Inside a sealed pod, a 98 g lithium-ion pack, 19.2 mm wide, 37.8 mm high and 70 mm long with rounded top and bottom, must sit firmly, slide out for replacement and have a squeezed foam pad, 2.6 mm thick, at its mouth end. Measured from the pod's axis at the part's mouth, which stands 4 mm outside the pod's rim, the pack is centred 3 mm low and its leads leave on the left; the pod offers two screw bosses 24 mm inward, 20.5 mm to each side and 8 mm up; a plate and circuit board need three screws at the mouth, two 17.5 mm to the sides and 10.5 mm down, one 24 mm up. A motor starts 75.6 mm inward, and beyond 34 mm the passage is 32 mm wide, from 19 mm above to 26 mm below the axis at its middle. Two rails along its floor, 10.5 mm to each side, guide the part; they start 1.6 mm wide with their tops 20.6 mm below the axis, and widen and rise by 0.6 degrees inward. 30,000 a year.

The part sits against lithium cells, so I use flame-retardant ABS, moulded as a deep cup that follows the pack's rounded section.

The pocket is 72.6 mm deep, for pack and pad. Walls are 2 mm and the floor 1.6 mm, which ends the cup 1.4 mm short of the motor. A core this long needs draft. At 0.8 degrees the pocket has 0.3 mm of play a side at its floor and 1.3 mm at its mouth, and the foam keeps the pack from rattling.

Two hollow towers, 10.2 mm across, reach 24 mm in to the pod's bosses. Their screws sit at the bottom, driven from the mouth, so the cradle goes in first and the pack after it.

Three small posts at the mouth take the screws for plate and board. Ribs tie posts and towers to the wall. A notch on the left, 22 mm deep, lets the leads out sideways. Everything opens toward the mouth, so a mould without slides makes it.

CAD program (build123d, mm):

```python
"""Battery cradle. Holds the pack in the pod and carries the board; two screws in its towers hold it to the pod's bosses.

The origin lies on the pod's axis at the cradle's mouth; Y points up and Z out of the mouth.
"""

from math import radians, tan
from build123d import *

DRAFT, CORE_DRAFT, LONG_DRAFT, SHUT_DRAFT = 1.5, 1, 0.6, 3
GAP = 0.3  # the pack's play a side at the pocket's floor
LEAD_IN = 0.4
CLEAR_D = 3.3
SMALL_PILOT_D = 1.7
SIDES = (-1, 1)
PACK_W, PACK_H, PACK_L, PACK_DROP = 19.2, 37.8, 70, 3  # two 18650 cells with their sleeve and protection board
PAD_T = 2.6
CRADLE_Y = -89.5
CRADLE_T = 2
CRADLE_FLOOR = 1.6
CRADLE_DRAFT = 0.8
TOWER_AT, TOWER_D, TOWER_Y, NOTCH_AT = (20.5, 8), 10.2, -65.5, -2  # the cradle's two screws and the way out for the pack's leads
BOARD_SCREWS = [(-17.5, -10.5), (17.5, -10.5), (0, 24)]


def slope(angle):
    return tan(radians(angle))


def mirrored(*places):
    return [(s * x, y) for x, y in places for s in SIDES]


def outline(corners, plane=Plane.XY):
    """A closed outline; a third number rounds that corner."""
    if sum(a[0] * b[1] - b[0] * a[1] for a, b in zip(corners, corners[1:] + corners[:1])) < 0:
        corners = corners[::-1]
    with BuildSketch(plane) as sketch:
        Polygon(*[c[:2] for c in corners], align=None)
        for corner in corners:
            if len(corner) > 2:
                fillet(sketch.vertices().sort_by_distance((*corner[:2], 0))[0], corner[2])
    return sketch.sketch


def turned(profile):
    """A round body about Z from its (radius, height) profile."""
    with BuildPart() as part:
        revolve(outline(profile, Plane.XZ), Axis.Z)
    return part.part


def peg(d, start, end, draft=0.0):
    """A round along Z of diameter d at start, which narrows toward end."""
    return turned([(0, start), (d / 2, start), (d / 2 - abs(end - start) * slope(draft), end), (0, end)])


def socket(d, mouth, floor, draft=0.0):
    """A hole along Z with a lead-in at its mouth."""
    way = 1 if floor > mouth else -1
    return turned([(0, mouth), (d / 2 + LEAD_IN, mouth), (d / 2, mouth + way * LEAD_IN), (d / 2 - abs(floor - mouth) * slope(draft), floor), (0, floor)])


def block(length, width, start, end, draft=0.0):
    """A bar along Z of that size at start, which narrows toward end."""
    shrink = 2 * abs(end - start) * slope(draft)
    with BuildPart() as part:
        for z, less in ((start, 0), (end, shrink)):
            with BuildSketch(Plane.XY.offset(z)):
                Rectangle(length - less, width - less)
        loft(ruled=True)
    return part.part


def pair(shape):
    return [shape, shape.mirror(Plane.YZ)]


def pack_outline(grow, z):
    with BuildSketch(Plane.XY.offset(z)) as sketch:
        with Locations((0, -PACK_DROP)):
            SlotOverall(PACK_H + 2 * grow, PACK_W + 2 * grow, rotation=90)
    return sketch.sketch


def lead_notch(grow=0.0):
    """The way out of the cradle for the pack's leads."""
    return Pos(-PACK_W / 2 - 1, NOTCH_AT) * block(8 + 2 * grow, 10 + 2 * grow, 0, -22 - grow, SHUT_DRAFT)


POCKET_L, TOWER_L = PACK_L + PAD_T, TOWER_Y - CRADLE_Y
POCKET_PLAY = GAP + POCKET_L * slope(CRADLE_DRAFT)  # at the mouth


def web(x, y, angle, depth):
    """A rib from the cradle's wall out to a boss."""
    with BuildPart() as part:
        extrude(outline([(0, 0), (0, -depth), (-12, -depth - 6), (-12, 0)], Plane.XZ), amount=CRADLE_T, both=True)
        add(block(30, CRADLE_T, 0, -depth - 6, LONG_DRAFT), mode=Mode.INTERSECT)
    return Location((x, y, 0), angle) * part.part


boss_l = 9.8
with BuildPart() as part:
    extrude(pack_outline(POCKET_PLAY + CRADLE_T, 0), amount=-POCKET_L - CRADLE_FLOOR, taper=CRADLE_DRAFT)
    add([*pair(web(*BOARD_SCREWS[1], 0, boss_l - 1)), web(*BOARD_SCREWS[2], 90, boss_l - 1), *pair(web(*TOWER_AT, 0, TOWER_L - 7))])
    with Locations(*BOARD_SCREWS):
        add(peg(5.2, 0, -boss_l, DRAFT))
        add(socket(SMALL_PILOT_D + 0.2, 0, 1.5 - boss_l, CORE_DRAFT), mode=Mode.SUBTRACT)
    with Locations(*mirrored(TOWER_AT)):
        add(peg(TOWER_D, 0, -TOWER_L, CRADLE_DRAFT))
        add([peg(TOWER_D - 3.2, 0, CRADLE_T - TOWER_L, CRADLE_DRAFT), peg(CLEAR_D, CRADLE_T - TOWER_L, -TOWER_L)], mode=Mode.SUBTRACT)
    extrude(pack_outline(POCKET_PLAY, 0), amount=-POCKET_L, taper=CRADLE_DRAFT, mode=Mode.SUBTRACT)
    add(lead_notch(), mode=Mode.SUBTRACT)

result = part.part
```
